The turning base of a robot's waist needs a trim ring that hides the gap above the pelvis from the sides and back. Take the waist's roll pin as datum, y backward and z up. The base is a plate of 46 mm radius with its top at z = -19.5; toward the front it widens to corners at x = ±48, y = -20, which lie 52 mm from the middle. It can take M3 screws near its rear edge. A post 20 mm wide rises from it, as far back as y = 35. In front, two lugs reach back to y = -20 and carry the rods that tilt the torso. The legs' leads come down inside the ring and lie on the base, up to 39 mm from the middle and no further back than y = 22. The pelvis cover stays still at z = -26 while the base turns 90 degrees each way. Leaning fully about one axis at a time, the torso comes down to about z = 9 at the back. The ring carries no load. Fifty a year are wanted, painted black.

The ring turns with the base, so it only has to clear the pelvis below and the torso above. I print it in PA12, as 50 a year do not carry a mould.

- The skirt has an outside radius of 55 mm and starts at z = -25, 1 mm above the pelvis cover. Beside the base its inside radius is 52 mm, which leaves 0.9 mm where the base is widest within it.
- It leans inward to end at z = -3, so 12 mm is left under the torso at full lean about one axis.
- Everything ahead of y = -18 is cut away, which leaves the lugs and tilt rods free.
- A flange 2.5 mm thick lies on the base. It keeps its full width only at the rear, behind y = 28, where two M3 screws hold it at x = ±19, y = 36. Elsewhere the inside is open to 47 mm radius, which leaves the leads free.
- A slot 26 mm wide clears the post by 3 mm on each side.

Both screws can be reached from above before the torso is fitted.

The model, in CadQuery:

```python
"""Waist collar. Open at the front, where the tilt rods stand."""

import cadquery as cq

WAIST_Z = 136  # waist roll pin above the hips
CLEARANCE = {2: 2.4, 2.5: 2.9, 3: 3.4, 4: 4.5, 5: 5.5, 6: 6.6}  # ISO 273 medium
FAR = 400

WAIST_FACE = 110.5
WAIST_YAW_THICK = 6  # of the turned link, under the screw heads
WAIST_CROSS_EARS = (35, 35)  # outer faces of the pitch fork and of the roll posts, from the middle
YOKE_BASE = WAIST_FACE - WAIST_Z
COLLAR_SCREWS = [(x, 36) for x in (-19, 19)]

FLOOR = 2.5  # under a screw's head in a shell

low, seat_z = YOKE_BASE + 0.5, YOKE_BASE + WAIST_YAW_THICK

collar = (
    cq.Workplane("XZ")
    .polyline([
        (52, low), (55, low), (55, -14), (50, -3), (48, -3), (52.5, -14.5),
        (52.5, seat_z + FLOOR), (30, seat_z + FLOOR), (30, seat_z), (52, seat_z),
    ])
    .close()
    .revolve(360, (0, 0, 0), (0, 1, 0))
)

front = cq.Workplane("XY").box(2 * FAR, FAR, 2 * FAR, centered=(True, False, True)).translate((0, -18 - FAR, 0))
bore = (
    cq.Workplane("XY", origin=(0, 0, -30))
    .circle(47)
    .extrude(30)
    .intersect(cq.Workplane("XY").box(2 * FAR, FAR, 2 * FAR, centered=(True, False, True)).translate((0, 28 - FAR, 0)))
)
notch = cq.Workplane("XY").box(26, WAIST_CROSS_EARS[1] + 0.5, 2 * FAR, centered=(True, False, True))
screw_holes = (
    cq.Workplane("XY", origin=(0, 0, seat_z))
    .pushPoints(COLLAR_SCREWS)
    .circle(CLEARANCE[3] / 2)
    .extrude(FLOOR)
)

result = collar.cut(front).cut(bore).cut(notch).cut(screw_holes)
```
